A hydraulic breaker's mechanism, a column 100 mm square, floats on rubber inside a steel casing. I'd like you to design the casing's rear wall. Heights are from the wall's lower end, which stands on the casing's 50 mm nose block; distances are from the column's axis.

The side plates' inner faces are 172 mm apart, and the wall is 528 mm high. At the bottom, a rubber pad 6 mm thick, 100 mm wide and 80 mm high, centred 53 mm up, fills the gap to the column. From 205 to 438 mm up, a valve reaches 60 mm from the axis. At the top the wall's outer face must meet a flange 104 mm out. A 16 mm retaining pin, moving with the column, passes through 55 mm up and 26.5 mm to the left, seen from outside.

Prying at the breaker's point presses the lower pad with 5.1 kN. The outside scrapes on concrete. 200 a year.

The wall has to be close at the bottom and wide at the top. One 8 mm plate of S355 does this with two slight bends of about 8°, which is cheaper and tougher than three plates with cross seams in the scraped face.

The lowest 100 mm stand with their inner face 56 mm from the axis: 50 for the column and 6 for the pad. The plate then leans out until 395 mm up, and runs straight to the flange with its outer face at 104 mm. Where the valve begins, about 10 mm of clearance remains.

The pad's 5.1 kN over a 172 mm span gives roughly 155 N m, or 180 MPa across the pad's 80 mm height and about 240 MPa beside the pin's hole. That is two thirds of the yield of S355 and leaves something for wear.

The hole for the retaining pin is 26 mm. The pin can move 5 mm any way with the column before it would strike the wall. The cut edges are broken by 0.3 mm for hands and paint.

CAD program (CadQuery, mm):

```python
"""Casing rear wall. Z is the column's axis, the wall's lower end lies at z = -685, and its outside faces +X."""

import math
import cadquery as cq

EDGE_BREAK = 0.3  # long sheets that a hand meets are brushed before they are coated, small ones tumbled
SHORT_EDGE = 25  # on shorter edges, at bends and their reliefs, the break isn't drawn
HEAD_Z = -142
HEAD_T = 15
HEAD_X = 135
CASING_Y = 86
CASING_WALL_T = 8
CASING_TOP = HEAD_Z - HEAD_T
NOSE_Z0 = -685
CASING_EDGE = [(64, NOSE_Z0), (64, -585), (104, -290), (104, CASING_TOP)]
BEND_R = 20
RETAINER_D = 16
RETAINER_AT = (26.5, -630)

# The inside face runs parallel to the outside one, with its corners on the bisectors of the bends
foot, low, high, top = CASING_EDGE
lean = math.atan2(high[0] - low[0], high[1] - low[1])
rise = CASING_WALL_T * math.tan(lean / 2)
inner_foot = (foot[0] - CASING_WALL_T, foot[1])
inner_low = (low[0] - CASING_WALL_T, low[1] + rise)
inner_high = (high[0] - CASING_WALL_T, high[1] + rise)
inner_top = (top[0] - CASING_WALL_T, top[1])

part = (
    cq.Workplane("XZ", origin=(0, CASING_Y, 0))
    .polyline([foot, low, high, top, inner_top, inner_high, inner_low, inner_foot])
    .close()
    .extrude(2 * CASING_Y)
)

# Bends
for (x, z), radius in [
    (low, BEND_R),
    (inner_low, BEND_R + CASING_WALL_T),
    (high, BEND_R + CASING_WALL_T),
    (inner_high, BEND_R),
]:
    part = part.edges(cq.selectors.NearestToPointSelector((x, 0, z))).fillet(radius)

# Opening for the retainer
opening = (
    cq.Workplane("YZ")
    .center(-RETAINER_AT[0], RETAINER_AT[1])
    .circle((RETAINER_D + 10) / 2)
    .extrude(HEAD_X)
)
part = part.cut(opening)

# The square edges round both faces: the outline and the opening, but not the lines along the bends
result = (
    part.edges("(not |Y) or >Z or <Z")
    .filter(lambda e: e.Length() > SHORT_EDGE)
    .chamfer(EDGE_BREAK)
)
```
